One phase of a motor has four coils in parallel, and this conductor feeds them from the supply cable with 30 A continuously and 40 A at starting, at up to about 110 °C. Measured from the face on which it lies and from the motor's axis, the four enamelled Ø1.2 wires stand up at least 6.5 mm at a radius of 47 mm, at −6.7° and every 90°, and the cable's lug is screwed down by an M4 screw at a radius of 42.3 mm and 32°, on a support 9.5 mm high. Three such conductors lie over each other, 1.3 mm apart with 0.5 mm of film between and turned by 30° each, in a tray of 53.5 mm radius; 15,000 a year are needed, and the wires are not stripped beforehand.

A closed ring splits the current both ways, so it can be slim: 0.8 mm tinned copper between Ø100 and Ø106.6, 2.64 mm². About 15.5 A flows in the busier branch, 5.9 A/mm². The thickness also follows from the 1.3 mm spacing less the film.

Four hooks reach in from the ring, turn up, and fold round the wires over the last 3.5 mm of their 6.5 mm height. There electrodes can press them from both sides and burn off the enamel. The program draws the hooks pressed shut, but they must leave the tool as a V open by 25°: the ring is lowered over the wires, turned 2° onto them, and only then are the hooks pressed. Hooks and terminal rise inside a radius of 48.6 mm, so the next ring, with its 50 mm bore radius, drops over them. That lets three equal rings stack, all from one tool.

The terminal is a 7 mm wide tab that steps up to its support and ends in a round pad with a Ø4.3 hole. At 9.5 mm it lies above the hooks, so the lug can't touch them.

CAD program (CadQuery, mm):

```python
"""Phase ring. Four hooks for the coils of one phase, and a terminal.

It lies on z = 0 and stands up toward -z; angles run counter-clockwise seen from +z, the side on which it lies.
"""

import math
import cadquery as cq

SLOTS = 12
SLOT_ANGLE = 360 / SLOTS
FIRST_ROW = 46.7
FIRST_LAYER = 5.5
RING_T = 0.8
RING_IN = 100
RING_OUT = 106.6
HOOK_R, HOOK_H, HOOK_L, HOOK_LEG, TANG_W, TANG_OFFSET = 0.65, 6.5, 3.5, 2.5, 3, 0.8  # the wire stays round in its hook
HOOK_SHUT = 38
BETWEEN_HOOKS = 2  # degrees from the middle of a tooth to the free place beside its leads
TERMINAL_RADIUS, TERMINAL_ANGLE, TERMINAL_RISE, TERMINAL_W, TERMINAL_HOLE = 42.3, SLOT_ANGLE + BETWEEN_HOOKS, 9.5, 7, 4.3


def polar(radius, degrees):
    return radius * math.cos(math.radians(degrees)), radius * math.sin(math.radians(degrees))


COIL_START = (FIRST_ROW, -FIRST_LAYER)
LEAD_RADIUS = math.hypot(*COIL_START)
LEAD_ANGLE = math.degrees(math.atan2(COIL_START[1], COIL_START[0]))

PHASE_HOOKS = [LEAD_ANGLE + SLOT_ANGLE * tooth for tooth in range(0, SLOTS, 3)]
TANG_ROOT = 4  # from a lead to where its tang has joined the ring
TERMINAL_UPRIGHT = LEAD_RADIUS + HOOK_R


def hook_leg(shut):
    """What stays straight of a hook's wing."""
    return HOOK_LEG - math.radians(shut) * (HOOK_R + RING_T / 2)


def fusing_hook(shut):
    """A tang from a ring on +x is bent up beside the lead on the z axis; its wing is folded round the wire, and pressed shut by so many degrees.

    The hook stands clear of the plastics, so that electrodes can press it from both sides and burn off the enamel.
    """
    outer = HOOK_R + RING_T
    tang = (
        cq.Workplane("XZ", origin=(0, -TANG_OFFSET, 0))
        .moveTo(TANG_ROOT, 0)
        .lineTo(HOOK_R + 2 * RING_T, 0)
        .tangentArcPoint((HOOK_R, -2 * RING_T), relative=False)
        .lineTo(HOOK_R, -HOOK_H)
        .lineTo(outer, -HOOK_H)
        .lineTo(outer, -2 * RING_T)
        .tangentArcPoint((outer + RING_T, -RING_T), relative=False)
        .lineTo(TANG_ROOT, -RING_T)
        .close()
        .extrude(TANG_W)
    )

    end = 180 + shut
    inner_end, outer_end = polar(HOOK_R, end), polar(outer, end)
    dx, dy = polar(hook_leg(shut), end + 90)
    wing = (
        cq.Workplane("XY", origin=(0, 0, -HOOK_H))
        .moveTo(HOOK_R, -TANG_OFFSET)
        .lineTo(HOOK_R, 0)
        .threePointArc(polar(HOOK_R, end / 2), inner_end)
        .lineTo(inner_end[0] + dx, inner_end[1] + dy)
        .lineTo(outer_end[0] + dx, outer_end[1] + dy)
        .lineTo(*outer_end)
        .threePointArc(polar(outer, end / 2), (outer, 0))
        .lineTo(outer, -TANG_OFFSET)
        .close()
        .extrude(HOOK_L)
    )
    return tang.union(wing)


def terminal_tab():
    """On +x: steps up from the ring onto its support, and takes the cable's lug above the hooks."""
    root, inner, outer, pad = RING_IN / 2 + 1, TERMINAL_UPRIGHT, TERMINAL_UPRIGHT + RING_T, -TERMINAL_RISE
    strip = (
        cq.Workplane("XZ")
        .moveTo(root, 0)
        .lineTo(inner + 2 * RING_T, 0)
        .tangentArcPoint((inner, -2 * RING_T), relative=False)
        .lineTo(inner, pad + RING_T)
        .tangentArcPoint((inner - RING_T, pad), relative=False)
        .lineTo(TERMINAL_RADIUS, pad)
        .lineTo(TERMINAL_RADIUS, pad - RING_T)
        .lineTo(outer - 2 * RING_T, pad - RING_T)
        .tangentArcPoint((outer, pad + RING_T), relative=False)
        .lineTo(outer, -2 * RING_T)
        .tangentArcPoint((outer + RING_T, -RING_T), relative=False)
        .lineTo(root, -RING_T)
        .close()
        .extrude(TERMINAL_W / 2, both=True)
    )
    lug_seat = cq.Workplane("XY", origin=(TERMINAL_RADIUS, 0, pad))
    return (
        strip
        .union(lug_seat.circle(TERMINAL_W / 2).extrude(-RING_T))
        .cut(lug_seat.circle(TERMINAL_HOLE / 2).extrude(2 * RING_T, both=True))
    )


shut = HOOK_SHUT  # as pressed on the wires; -25 gives the open V that leaves the tool

ring = cq.Workplane("XY").circle(RING_OUT / 2).circle(RING_IN / 2).extrude(-RING_T)

hook = fusing_hook(shut).translate((LEAD_RADIUS, 0, 0))
for angle in PHASE_HOOKS:
    ring = ring.union(hook.rotate((0, 0, 0), (0, 0, 1), angle))

ring = ring.union(terminal_tab().rotate((0, 0, 0), (0, 0, 1), TERMINAL_ANGLE))

result = ring
```
